- Stands upright between two columns of plates in a freezer rack and carries the shelves on both sides.
- Measured from its right face, front edge and lower edge.
- Wrapper, to be joined at the top, back and bottom: inner faces at z = 0 and 186.8 and at y = 138.5. Its folded front edge fills 5.8 mm back and 1.5 mm down under the roof, and slides past the divider lengthwise at assembly.
- Finger openings in the wrapper's back begin 31.6 mm to the left.
- Shelves on each side: upper faces at z = 47.2, 93.4 and 139.6, with 10 mm flanges turned down against the divider. They run from the front edge back to y = 136.
- Assembly pins, a slip fit in 3 mm holes, pass through both flanges at y = 21 and 117, 6 mm below each upper face.
- Load: 3 N of plates at each shelf level; a 200 N end pull may cross at the middle level.
- -80 to 121 °C, wet when thawed.
- 3,000 a year.

Plates load this wall with only 9 N in all, and the end pull passes straight through from one shelf flange to the other. So 0.5 mm sheet is enough, and it keeps the rack light. It is 304, laser cut and folded. Laser cutting alone would leave sharp corners on the front edge, just where hands reach in for plates. So both corners are chamfered 0.15 mm before the sheet is folded, from the notch down to the end of the bottom flange. That leaves 0.2 mm of flat edge between them.

All three flanges turn left and are 14 mm wide: room for spot welds, and well short of the finger openings. The back flange stops 3 mm from the top and bottom so that the folds don't meet.

A notch at the top front, 7 mm long and 2.3 mm deep, cuts through web and flange. It leaves 0.8 mm under the wrapper's folded edge, so the wrapper can slide along the finished grid.

Six 3 mm holes take the assembly pins. Two at each level fix a shelf's height, depth and tilt before welding.

The part in OpenSCAD (millimetres):

```openscad
// Divider.

$fn = 96;

ROWS = 4;
ROW_PITCH = 46.2;
DEPTH = 140;
SHEET = 0.5;  // stock thicknesses
END_SHEET = 1;
FOOT = SHEET + END_SHEET;  // the lowest bays begin on the walls' feet, the highest end at the hem
HEM_DEPTH = 4 * SHEET;
HEIGHT = FOOT + ROWS * ROW_PITCH - SHEET + HEM_DEPTH;
FRONT = 2 * SHEET;  // the hem's nose stands this far before the walls
WALL_HEIGHT = HEIGHT - 2 * SHEET;
WALL_DEPTH = DEPTH - SHEET - FRONT;
FLANGE = 14;
CORNER_GAP = 3;  // the back flanges stop short of the top and bottom ones
PIN_HOLE = 3;  // pins hold shelves to dividers for welding
PIN_DOWN = 6;
PIN_YS = [22, DEPTH - 22];
SPOT_D = 2.5;  // the dents that the welding electrodes leave
SPOT_DENT = 0.05;
SPOT_INSET = 8;
SPOT_YS = [12, DEPTH / 2, DEPTH - 12];  // the front row of spot welds lies behind the hem
NOTCH_LENGTH = 7;  // the walls clear the hem
NOTCH_DEPTH = 2.3;
EDGE_BREAK = 0.15;  // chamfer on both corners of the front edge, which hands pass
BAY_ZS = [for (i = [0 : ROWS - 1]) FOOT + i * ROW_PITCH];
SHELF_ZS = [for (i = [1 : ROWS - 1]) BAY_ZS[i]];  // their upper faces

eps = 0.01;

function arc(centre, r, from, to, steps = 24) =
    [for (i = [0 : steps]) let (a = from + (to - from) * i / steps) centre + r * [cos(a), sin(a)]];

module weld_dent() {
    translate([0, 0, -SPOT_DENT])
        cylinder(h = SPOT_DENT + eps, r1 = SPOT_D / 2 - SPOT_DENT, r2 = SPOT_D / 2 + eps);
}

// The wall with its bottom and top flanges, seen from the front.
module wall_profile(t) {
    bottom = [-2 * t, 2 * t];
    top = [-2 * t, WALL_HEIGHT - 2 * t];
    polygon(concat(
        [[-FLANGE, 0]],
        arc(bottom, 2 * t, -90, 0),
        arc(top, 2 * t, 0, 90),
        [[-FLANGE, WALL_HEIGHT], [-FLANGE, WALL_HEIGHT - t]],
        arc(top, t, 90, 0),
        arc(bottom, t, 0, -90),
        [[-FLANGE, t]]
    ));
}

// The back flange with the rear half of the wall, seen from above.
module back_profile(t) {
    corner = [-2 * t, WALL_DEPTH - 2 * t];
    polygon(concat(
        [[0, WALL_DEPTH / 2]],
        arc(corner, 2 * t, 0, 90),
        [[-FLANGE, WALL_DEPTH], [-FLANGE, WALL_DEPTH - t]],
        arc(corner, t, 90, 0),
        [[-t, WALL_DEPTH / 2]]
    ));
}

// An upright sheet with its right face on x = 0 and three flanges toward -x.
module flanged_wall(t) {
    difference() {
        union() {
            translate([0, WALL_DEPTH - 2 * t, 0])
                rotate([90, 0, 0])
                    linear_extrude(WALL_DEPTH - 2 * t)
                        wall_profile(t);
            translate([0, 0, CORNER_GAP])  // back flange
                linear_extrude(WALL_HEIGHT - 2 * CORNER_GAP)
                    back_profile(t);
        }
        for (y = SPOT_YS)
            translate([-SPOT_INSET, y - FRONT, t])
                weld_dent();
    }
}

// The notch for the hem and the holes for the welding pins.
module divider_openings() {
    translate([-eps, WALL_HEIGHT - NOTCH_DEPTH])
        square([NOTCH_LENGTH + eps, FLANGE]);
    for (y = PIN_YS, z = SHELF_ZS)
        translate([y - FRONT, z - PIN_DOWN - SHEET])
            circle(d = PIN_HOLE);
}

// What the chamfers take from the sheet's two corners, measured from the centre of the bottom bend.
module chamfer_section(t) {
    translate([t - eps, 0])
        circle(EDGE_BREAK + eps, $fn = 4);
    translate([2 * t + eps, 0])
        circle(EDGE_BREAK + eps, $fn = 4);
}

// The chamfers along the front edge: up the wall, round the bottom bend and along the bottom flange.
module front_chamfers(t) {
    translate([-2 * t, 0, 2 * t]) {
        linear_extrude(WALL_HEIGHT)
            chamfer_section(t);
        rotate([-90, 0, 0])
            rotate_extrude(angle = 90)
                chamfer_section(t);
        translate([-FLANGE, 0, 0])
            rotate([0, 90, 0])
                linear_extrude(FLANGE)
                    chamfer_section(t);
    }
}

difference() {
    flanged_wall(SHEET);
    translate([-FLANGE - eps, 0, 0])
        rotate([90, 0, 90])
            linear_extrude(FLANGE + 2 * eps)
                divider_openings();
    front_chamfers(SHEET);
}
```
